Give a walking robot's foot its grip. The foot is a metal plate, 210 long and 80 wide, with corners of 32 radius. Its underside is flat, 42 below the ankle axis, but hollowed: only a 4 mm rim, 2 mm ribs and a central pad of 30 x 56 touch what lies under it. Four recessed screw heads in that pad need covering.

The robot weighs about 40 kg and carries up to 10 kg more. At each step all of it comes down on one foot. Floors are smooth and flat: vinyl, concrete, wood. The floor may lie at most 55 below the ankle axis. Left and right feet are the same. Expect wear and replacement between rentals; 200 a year for new robots.

Grip on smooth floors and a softer landing call for rubber. A flat sheet is enough, because both the foot and the floor are flat, so I have it cut by laser and need no mould.

The outline repeats the foot's, 210 x 80 mm with 32 mm corners, so the whole rim is backed and no edge sticks out to catch. The area is about 15,900 mm², but the foot bears on it only with its rim, ribs and pad, about 4,500 mm². With 50 kg on one foot the mean pressure there is 490 / 4,500 = 0.11 MPa, which is still little for rubber.

It is 8 mm thick, which puts the floor 50 mm below the ankle, inside the 55 mm allowed. There are no holes: the sheet closes the hollows and covers the screw heads. It is bonded to the rim, ribs and pad, and peeled off when worn. The shape is symmetrical, so one piece fits both feet.

CAD program (FreeCAD, mm):

```python
"""Sole. The origin lies on the floor, 50 under the ankle axis: z = 0 is the underside, and y points to the heel."""

import FreeCAD as App
import Part
from FreeCAD import Vector

FOOT_LENGTH, FOOT_WIDTH, FOOT_HEEL, FOOT_CORNER = 210, 80, 84, 32
SOLE = 8

sole = Part.makeBox(FOOT_WIDTH, FOOT_LENGTH, SOLE, Vector(-FOOT_WIDTH / 2, FOOT_HEEL - FOOT_LENGTH, 0))
corners = [e for e in sole.Edges if e.BoundBox.ZLength > SOLE / 2]
sole = sole.makeFillet(FOOT_CORNER, corners)

result = sole
Part.show(result)
```
